Inside a linear module, inductive switches on the floor mark the ends of travel and home. This part hangs under the moving carriage and trips them. Four modules per machine, 80 a year.

Datum: the carriage's underside, on the module's centre line, at mid-length.
- The carriage has two holes for M4 screws, ±15 mm along the travel and 23 mm to one side. The screws reach 9 mm below the underside.
- The switches' faces lie 42.5 mm below, on that same line, and sense steel up to 4 mm away.
- After a limit switch trips, the carriage can run on by up to 40 mm; the switch must stay on.
- Neighbours: a belt whose edge is 15 mm from the centre line, a wall 28 mm from it (from 30 mm down), and ball blocks that begin 31 mm along the travel each way.

The switches want steel, so this is a length of bright S235 flat bar, sawn, tapped in a jig and zinc plated.

It is 40 mm tall, which leaves 2.5 mm to the switch: well inside the 4 mm range, yet safe from rubbing. Its 50 mm length follows from the overrun. The leading edge trips the switch, and 40 mm later there are still 10 mm of steel over it. Lengthwise it stays 6 mm clear of the ball blocks.

The gap between belt and wall is 13 mm. An 8 mm bar centred on the screw line passes the belt by 4 mm and the wall by 1 mm. That last gap is small, but the carriage is guided on rails and does not wander.

Two M4 threads, 11 mm deep, take the screws with 2 mm to spare.

The part in CadQuery (millimetres):

```python
"""Switch dog."""

import cadquery as cq

BOTH = (-1, 1)
PITCH = {3: 0.5, 4: 0.7, 5: 0.8, 6: 1, 8: 1.25, 10: 1.5, 12: 1.75, 20: 2.5}
SWITCH_Y = -23
DOG_L, DOG_T, DOG_H, DOG_THREAD, DOG_SCREWS = 50, 8, 40, 11, [(s * 15, SWITCH_Y) for s in BOTH]


def tapped(body, m, depth):
    """Blind threads, drilled four pitches deeper."""
    return body.cboreHole(round(m - PITCH[m] + 0.01, 1), m, depth, depth + 4 * PITCH[m])


dog = (
    cq.Workplane("XY", origin=(0, SWITCH_Y, -DOG_H))
    .box(DOG_L, DOG_T, DOG_H, centered=(True, True, False))
    .faces(">Z")
    .workplane(origin=(0, 0, 0))
    .pushPoints(DOG_SCREWS)
)
dog = tapped(dog, 4, DOG_THREAD)

result = dog
```
